The rear wall of an unmanned aeroplane's pod carries its petrol engine and separates it from the fuel bay. Positions are (to port, up) from the centre of the shell's seam.

- Shell inside: 132 mm to each side, 58 up, 164 down, bonded all round.
- Engine: four rubber mounts at (±52, 42) and (±52, -54), each with an M6 bolt in a metal sleeve 10 mm outside. Wide washers, 18 mm, bear on the front.
- Loads: 6 kg, centred 145 mm behind the wall, at 3.8 g; thrust estimated at 400 N; torque 18 N m.
- Side plates, 6 mm thick, at ±117, with tabs from -45 to -5.
- Leads cross in a grommet for a 16 mm hole at (88, -60); an 8 mm fuel stub at (-88, -60). Fuel valve, filter and ignition unit screw on.
- A 40 x 20 mm servo, its shaft at (0, -116), sits in the wall.
- A thin steel shield covers the engine side.
- A 2 mm wire rope, which passes the wall at (±14, -57), holds the engine if its mounts tear.
- 40 a year.

The worst mount carries a quarter of the thrust, 100 N, plus its part of the engine's weight: 6 x 9.81 x 3.8 x 0.145 = 32 N m over 96 mm and two mounts, or about 170 N. Even through an 18 mm washer alone, 270 N would shear 9 mm of wood at only 0.5 MPa. Birch plywood 9 mm thick is therefore strong enough. It bonds to the shell all round, and the steel shield keeps heat and oil off it.

The laser cuts every hole in one setting, so mounts, servo and pipes stay true to one another. The mount holes are 10.2 mm for the sleeves, which take the bolts' clamping force that would otherwise crush the wood.

The wall must hold back fire and fumes. Its one large opening, 40.9 x 20.5 mm, is the servo's, whose case fills it but for a gap of 0.25 mm all round. As drawn, the wall is therefore not tight: this gap, the room round the leads in their grommet, the fuel stub's hole and the safety wire's holes must be filled with firewall sealant before the engine is run. Leads and fuel cross 176 mm apart. Small pilot holes take the screws of the fuel valve, filter, ignition unit and servo, and two 3 mm holes pass a safety wire for the engine.

The model, in CadQuery:

```python
"""Firewall."""

import math
import cadquery as cq

SIDES = (1, -1)  # port, starboard
BOND = 0.12
PLY = 6
FIREWALL_PLY = 9
SLOT_PLAY = 0.2
POD_SKIN = 1.8
SERVO = (40.4, 20, 10, 26.7, 10.1, 54.5, 49.5, 10)
TAIL_SLEEVE = (10, 1.8)
POD_Z, POD_FULL, POD_DRAFT = 594, (2.4, 2.5), 0.03
POD_ROWS = [(-972, 0, 0, 0), (-960, 27, 22, 36), (-930, 54, 40, 68), (-880, 82, 54, 100), (-800, 112, 69, 131), (-700, 132, 79, 154),
            (-550, 146, 86, 172), (-350, 151, 91, 181), (-150, 151, 97, 187), (100, 150, 100, 186), (300, 145, 95, 175), (433, 134, 60, 166)]
NOSE_Y = POD_ROWS[0][0]
POD_END = POD_ROWS[-1][0]
SIDE_X = 114
SIDE_TABS = (-45, -5)
FIREWALL_WAY = (88, -60)
UNIT_EAR = 4.5
IGNITION, IGNITION_AT = (40, 64, 20), (57, -106)  # behind the firewall
FILTER_AT, FUEL_VALVE, FUEL_VALVE_AT, FUEL_STUB = (-20, 20), (24, 24, 16), (-88, -60), 8  # ahead of the firewall
CATCH_Z = 478
WALL_GROMMET = (16, 12, 19, 2)
THRUST_Z = 588
MOUNT_AT = (52, 48)
TETHER_AT = (14, -51)


def sin(degrees):
    return math.sin(math.radians(degrees))


def cos(degrees):
    return math.cos(math.radians(degrees))


def between(xs, values, x):
    """The value at x on a smooth curve through the given ones that never overshoots them."""
    steps = [b - a for a, b in zip(xs, xs[1:])]
    rates = [(b - a) / h for a, b, h in zip(values, values[1:], steps)]
    slopes = [rates[0], *(2 * p * q / (p + q) if p * q > 0 else 0 for p, q in zip(rates, rates[1:])), rates[-1]]
    k = min(max(sum(v <= x for v in xs) - 1, 0), len(steps) - 1)
    t, h = (x - xs[k]) / steps[k], steps[k]
    return (1 + 2 * t) * (1 - t) ** 2 * values[k] + t * (1 - t) ** 2 * h * slopes[k] + t * t * (3 - 2 * t) * values[k + 1] + t * t * (t - 1) * h * slopes[k + 1]


def spaced(start, end, count):
    return [start + (end - start) * k / (count - 1) for k in range(count)]


POD_RUN = [math.sqrt(row[0] - NOSE_Y) for row in POD_ROWS]


def pod_sizes(y, inset):
    """Half width, height and depth at y, inset under the surface."""
    size = lambda k, y: between(POD_RUN, [row[k] for row in POD_ROWS], math.sqrt(max(y - NOSE_Y, 0)))
    return [min(size(k, y - inset * sin(a)) - inset * cos(a) for a in range(-35, 91, 5)) for k in (1, 2, 3)]


def pod_point(sizes, side, angle):
    """The point (x, z) at that angle from port on the upper (1) or lower (-1) half of a section."""
    n, high = (POD_FULL[0], sizes[1]) if side > 0 else (POD_FULL[1], sizes[2])
    grow = (abs(cos(angle)) ** n + abs(sin(angle)) ** n) ** (-1 / n)
    return (sizes[0] - POD_DRAFT * high * abs(sin(angle)) * grow) * cos(angle) * grow, side * high * sin(angle) * grow


def pod_arc(sizes, side):
    return [pod_point(sizes, side, a) for a in spaced(0, 180, 25)]


def pod_body(side, inset):
    """The upper (1) or lower (-1) half of the pod; it reaches past the seam and the firewall."""
    wires = []
    for run in [u * u for u in spaced(0.7, 20, 20)] + spaced(440, POD_END + 12 - NOSE_Y, 25):
        y = NOSE_Y + run + inset * max(1 - run / 400, 0)
        arc = [cq.Vector(x, y, z) for x, z in pod_arc(pod_sizes(y, inset), side)]
        past = -side * (5 + inset)
        corners = [arc[-1], cq.Vector(arc[-1].x, y, past), cq.Vector(arc[0].x, y, past), arc[0]]
        edges = [cq.Edge.makeSpline(arc, parameters=list(range(len(arc))))]
        edges += [cq.Edge.makeLine(a, b) for a, b in zip(corners, corners[1:])]
        wires.append(cq.Wire.assembleEdges(edges))
    return cq.Solid.makeLoft(wires)


def pod_section(body, side, y):
    """The room inside one half of the pod at y, laid on the XY plane."""
    place = cq.Plane.named("XZ", (0, y, 0)).location
    corners = [cq.Vector(*p) for p in ((-200, 0, 0), (200, 0, 0), (200, side * 200, 0), (-200, side * 200, 0))]
    window = cq.Face.makeFromWires(cq.Wire.makePolygon(corners, close=True)).moved(place)
    return body.intersect(window).Faces()[0].moved(place.inverse)


def frame_half(side, aft, thickness):
    """One half of a frame that fits the pod between its two faces."""
    body = pod_body(side, POD_SKIN + BOND)
    outline = min((pod_section(body, side, y) for y in (aft, aft - thickness)), key=lambda half: half.Area())
    return cq.Solid.extrudeLinear(outline, cq.Vector(0, 0, thickness))


def ear_holes(servo, place):
    length, _, _, _, near, _, along, across = servo
    return [(place[0] + near - length / 2 + u * along / 2, place[1] + v * across / 2) for u in SIDES for v in SIDES]


MOUNTS = [(u * MOUNT_AT[0], v * MOUNT_AT[1]) for u in SIDES for v in SIDES]
TETHER_HOLES = [(s * TETHER_AT[0], TETHER_AT[1]) for s in SIDES]
SERVO_AT = (0, CATCH_Z - POD_Z)


def screws_abreast(size, place):
    return [(place[0] + s * (size[1] / 2 + UNIT_EAR), place[1]) for s in SIDES]


def about_seam(points):
    """Points about the thrust line, as the firewall has them."""
    return [(x, z + THRUST_Z - POD_Z) for x, z in points]


wall = cq.Workplane(obj=frame_half(1, POD_END, FIREWALL_PLY)).union(
    cq.Workplane(obj=frame_half(-1, POD_END, FIREWALL_PLY))
)

# Side slots and servo window
wall = (
    wall.pushPoints([(s * (SIDE_X + PLY / 2), sum(SIDE_TABS) / 2) for s in SIDES])
    .rect(PLY + 2 * SLOT_PLAY, SIDE_TABS[1] - SIDE_TABS[0] + SLOT_PLAY)
    .cutThruAll()
    .pushPoints([(SERVO_AT[0] + SERVO[4] - SERVO[0] / 2, SERVO_AT[1])])
    .rect(SERVO[0] + 0.5, SERVO[1] + 0.5)
    .cutThruAll()
)

# Round holes
screws = screws_abreast(IGNITION, IGNITION_AT) + screws_abreast(FUEL_VALVE, FUEL_VALVE_AT) + [FILTER_AT]
for points, d in (
    (about_seam(MOUNTS), TAIL_SLEEVE[0] + SLOT_PLAY),
    (about_seam(TETHER_HOLES), 3),
    ([FIREWALL_WAY], WALL_GROMMET[0]),
    ([FUEL_VALVE_AT], FUEL_STUB + SLOT_PLAY),
    (screws + ear_holes(SERVO, SERVO_AT), 2.1),
):
    wall = wall.pushPoints(points).circle(d / 2).cutThruAll()

result = wall
```
